A pawl in a reel's anti-reverse swings on this post. The pawl is 3 mm thick with a 7 mm bore and must turn freely but stay close to the aluminium plate beneath it, where an M4 tapped hole 7.1 mm deep awaits the post. Up to 455 N pushes sideways on the pawl, 1.7 mm above the plate. A cover turns 6 mm above the plate and must not be touched. Each reel has two, which makes 8,000 a year; the space is greased and sees little spray. It is fitted from above, with the pawl already in place.

I make it as a shoulder screw, turned complete from 303 bar, which cuts well and resists what spray gets in. The 6.8 mm body leaves 0.2 mm of play in the pawl's bore. It is 3.4 mm long, so the 3 mm pawl stays free when the post is tight.

The body's shoulder matters most. Seated hard on the plate, it turns the 455 x 1.7 = 770 N mm of tilt into about 230 N of pull on the 3 mm neck above the thread. That is 32 MPa, with 64 MPa of shear. Standing on its neck alone, it would bend there. The neck also lets the M4 thread run out below the shoulder.

A 9.4 mm head, 1.5 mm thick, keeps the pawl down and ends 4.9 mm above the plate, 1.1 mm clear of the cover. A slot 1.5 mm wide and 0.8 mm deep takes a screwdriver.

The model, in CadQuery:

```python
"""Pawl post, head up. The plate's face, on which the shoulder seats, is at z = LEFT_FLOOR, not at 0."""

import cadquery as cq

LEFT_FLOOR = -104.5
PAWL_BORE = 7
PAWL_Z = LEFT_FLOOR + 0.2
POST_THREAD, POST_HEAD, POST_SLOT = (LEFT_FLOOR - 5.5, LEFT_FLOOR - 1.5), (PAWL_Z + 3.2, PAWL_Z + 4.7), (1.5, 0.8)
PAWL_POST = [(0, POST_THREAD[0]), (2, POST_THREAD[0]), (2, POST_THREAD[1]), (1.5, POST_THREAD[1]), (1.5, LEFT_FLOOR), (PAWL_BORE / 2 - 0.1, LEFT_FLOOR),
             (PAWL_BORE / 2 - 0.1, POST_HEAD[0]), (4.7, POST_HEAD[0]), (4.7, POST_HEAD[1]), (0, POST_HEAD[1])]


post = (
    cq.Workplane("XZ")
    .polyline(PAWL_POST)
    .close()
    .revolve(360, (0, 0, 0), (0, 1, 0))
    .faces("<Z").edges().chamfer(0.4)
    .faces(">Z").edges().chamfer(0.3)
)

slot = (
    cq.Workplane("XY", origin=(0, 0, POST_HEAD[1]))
    .rect(10, POST_SLOT[0])
    .extrude(-POST_SLOT[1])
)

result = post.cut(slot)
```
